Sliding bolt that holds a parachute hatch shut. Datum: the bolt's nose at rest, its underside, on the centre line; forward (to release) and up are positive.
- Guide: 16.6 mm wide, from -0.3 to 8.3 high, end wall at 49.5. Travel needed: 6.5.
- The hatch's ledge reaches 4 mm under the nose, and pulls up with about 31 N. The hatch must also snap shut by pushing the nose back from above.
- A fixed 2 mm cross pin at 21, height 4, sets the rest position.
- Spring: 4.5 mm outside, 22.5 long at rest, against the end wall. It pushes with 3.5 N at rest and 6.6 N at full travel.
- Servo: upright axis at 31 forward and 11 left. Its arm, 2.5 thick and centred 6 below the underside, swings 70° from pointing aft towards the right. The arm is 22 long between centres, and narrows from 8.6 wide at the axis to 5.6. The servo gives 0.4 N m rated and stalls at 0.8.
- A thumb must work it too, through a slot 8.6 wide, which ends at 25.8 forward, in a cover whose face is at 14.2. 200 a year.

The bolt meets six neighbours from different sides, so I sinter it in PA12, which makes such a shape without a tool. The body is 16 x 8 x 43 mm, with 0.3 mm of play all round against grit.

The nose has a ramp on top, 6 mm long, so the closing hatch pushes it back. Its underside stays flat, so a lifting hatch can't. A through-slot 9 mm long rides on the pin: its front end sets the rest position, and the guide's end wall stops the other.

A hole 5.1 mm across and 16 deep holds the spring straight. Below hangs a 6 mm lug, about 17 mm from the servo's axis, which the arm pushes forward. It isn't tied to the arm, so thumb and hatch can move the bolt while the servo rests. The thumb piece, 8 x 7, ends flush with the cover and has a groove for a nail.

At the end of its swing the arm has moved the bolt 6.1 mm. That is 0.4 short of the 6.5 asked, but the hatch's ledge is free after 4, and the servo doesn't stall against the end wall.

With bare faces, the servo may not free the loaded bolt. At a dry friction of 0.3, ledge and guide hold it with 2 x 0.3 x 31 = 19 N, and the spring adds 3.5 N. The arm first meets the lug 44° off the line of travel, so with the friction at the lug and at the guide's side it needs about 1.3 N m, and the servo stalls at 0.8. So the bolt gets a dry PTFE film on all its sliding faces, lug included: at a friction of 0.1 the arm needs about 0.25 N m, which is within the servo's rated 0.4. The film wears, so it is renewed whenever the parachute is packed. Before the first flight, the servo must still be seen to draw the bolt with 31 N on the ledge.

The part in build123d (millimetres):

```python
"""Latch bolt. The closing hatch pushes its nose back, and so snaps shut without power.
All sliding faces, lug included, get a dry PTFE film after sintering; without it the servo may stall under the hatch's load.

Built in the aircraft's axes: x to the right, y forward, z up. The brief's datum lies at (0, 733, 40).
"""

from build123d import *

BOND = 0.1
UPPER = 1
NOSE_Y = 824
FUSELAGE = [(0, 45, 45, 45, 2, 2), (60, 46.5, 46, 48, 2, 2), (135, 54, 49, 64, 2.05, 2.1), (214, 68, 53, 88, 2.1, 2.2),
            (287, 82, 56, 103, 2.15, 2.7), (380, 90, 59, 106, 2.2, 2.9), (470, 92, 60, 106, 2.2, 3), (560, 88, 59, 106, 2.3, 3),
            (650, 81, 57, 104, 2.4, 3), (740, 71, 53, 91, 2.4, 2.5), (NOSE_Y, 61, 47, 72, 2, 2)]
ARM_T = 2.5
COLLAR_T = 1.6
BOLT_AT = (-11, 764, 34)
BOLT_W = 16
BOLT_YS = (733, 776)
BOLT_ZS = (40, 48)
BOLT_TRAVEL = 6.5
BOLT_PLAY = 0.3
BOLT_LUG, BOLT_PIN, BOLT_PIN_Y, THUMB, THUMB_Y = (5, 758.8, 6), (2, 20), 754, (8, 7), 748.5  # the thumb piece lies flush in the cover
BOLT_COIL = (0.5, 4.5, 18, 30)
BOLT_SEAT_Y = 760
ON_FACE = (Align.CENTER, Align.CENTER, Align.MIN)
UNDER_FACE = (Align.CENTER, Align.CENTER, Align.MAX)


def frame(origin, x=(1, 0, 0), z=(0, 0, 1)):
    z = Vector(z).normalized()
    return Plane(origin, x_dir=Vector(x) - z * Vector(x).dot(z), z_dir=z).location


def across(y, z=0):
    """Upright across the fuselage: own x to the right, own y up, own z aft."""
    return frame((0, y, z), z=(0, -1, 0))


def row_at(y):
    """The fuselage's row at y, on curves that pass through the given rows and never overshoot them."""
    rates = [[(v - u) / (b[0] - a[0]) for u, v in zip(a, b)] for a, b in zip(FUSELAGE, FUSELAGE[1:])]
    slopes = [rates[0], *([2 * p * q / (p + q) if p * q > 0 else 0 for p, q in zip(a, b)] for a, b in zip(rates, rates[1:])), rates[-1]]
    k = max([0] + [i for i, row in enumerate(FUSELAGE[:-1]) if row[0] <= y])
    h = FUSELAGE[k + 1][0] - FUSELAGE[k][0]
    t = (y - FUSELAGE[k][0]) / h
    return [(1 + 2 * t) * (1 - t) ** 2 * a + t * (1 - t) ** 2 * h * p + t * t * (3 - 2 * t) * b + t * t * (t - 1) * h * q
            for a, b, p, q in zip(FUSELAGE[k], FUSELAGE[k + 1], slopes[k], slopes[k + 1])]


def hull_z(x, y, side):
    _, half, high, deep, n_up, n_down = row_at(y)
    size, n = (high, n_up) if side == UPPER else (deep, n_down)
    return side * size * (1 - (abs(x) / half) ** n) ** (1 / n)


BOLT_Z = sum(BOLT_ZS) / 2

(y0, y1), (z0, z1), (lug_x, lug_y, lug_d) = BOLT_YS, BOLT_ZS, BOLT_LUG
top = hull_z(0, THUMB_Y, UPPER) + BOND + COLLAR_T
with BuildPart() as bolt:
    with BuildSketch(Plane.YZ):
        Polygon((y0, z0), (y1 - 0.8, z0), (y1, z0 + 0.8), (y1, z1 - 0.8), (y1 - 0.8, z1), (y0 + 6, z1), (y0, z0 + 0.8), align=None)
        with Locations((BOLT_PIN_Y + BOLT_PIN[0] / 2, BOLT_Z)):
            Rectangle(BOLT_TRAVEL + BOLT_PIN[0] + 0.5, BOLT_PIN[0] + 0.6, align=(Align.MAX, Align.CENTER), mode=Mode.SUBTRACT)
    extrude(amount=BOLT_W / 2, both=True)
    with Locations((lug_x - 0.05, lug_y, z0)):  # the servo's arm pushes here
        Cylinder(lug_d / 2, z0 - BOLT_AT[2] + ARM_T / 2, align=UNDER_FACE)
    with Locations((0, THUMB_Y, z1)):
        Box(*THUMB, top - z1, align=ON_FACE)
    with Locations((0, THUMB_Y, top)):  # groove for the nail
        Box(THUMB[0], 2.5, 4, mode=Mode.SUBTRACT)
    with Locations(across(BOLT_SEAT_Y, BOLT_Z)):
        Cylinder(BOLT_COIL[1] / 2 + BOLT_PLAY, y1 - BOLT_SEAT_Y, align=UNDER_FACE, mode=Mode.SUBTRACT)

result = bolt.part
```
